In a crusher's pivot, a forked jaw swings between two steel faces of the body. This part takes the end thrust on one side of the fork.

- Datum: the fork's outer face. A bush's collar stands on it, 106.08 mm across and 3.5 mm high, and carries this part round.
- The body's face lies 4.0 mm from the datum. It is flat from 92 to 129 mm diameter.
- End play wanted on each side: 0.1 mm.
- An O-ring of 5 mm cord lies round this part to keep dust out, and has to seal on the same two faces.
- Load: about 2 kN when the tool lies on its side with a 100 kg lump. Slow swings of 30°, greased.
- The body's welded faces vary a little, so the thickness must be easy to adjust at assembly.
- 300 a year.

It rubs on the body's steel, so I choose phosphor bronze, which wears before the body does. It is turned from tube, and its face is ground to suit each body.

The bore is 106 mm, a light press on the collar, so the washer turns with the fork and rubs on one face only. At 3.9 mm thick it leaves the 0.1 mm of play. It also stands 0.4 mm proud of the collar, so steel can't rub on steel until those 0.4 mm have worn away; the washer must be changed before then.

The outside is 120 mm. That leaves the O-ring its place near the rim of the body's face, squeezed from 5 to 4 mm. A 1 mm chamfer round the running face lets the washer slide past the body at assembly. The grease comes from the pin, and reaches that face from the bore. The remaining ring, 106 to 118 mm, carries 2 kN at about 1 MPa.

The model, in FreeCAD:

```python
"""Outer washer."""

import FreeCAD as App
import Part
from FreeCAD import Vector

LEAD = 1  # chamfer round the running face
BUSH_COLLAR = (106, 3.5)
OUTER_WASHER = (120, 3.9)


def revolved(corners):
    """A solid of revolution about z, from corners (radius, z)."""
    points = [Vector(r, 0, z) for r, z in corners]
    profile = Part.Face(Part.makePolygon(points + points[:1]))
    return profile.revolve(Vector(0, 0, 0), Vector(0, 0, 1), 360)


def thrust_washer(d, thickness):
    """Its running face is on top, with a lead-in round it."""
    bore, r = BUSH_COLLAR[0] / 2, d / 2
    return revolved([(bore, 0), (r, 0), (r, thickness - LEAD), (r - LEAD, thickness), (bore, thickness)])


result = thrust_washer(*OUTER_WASHER)
Part.show(result)
```
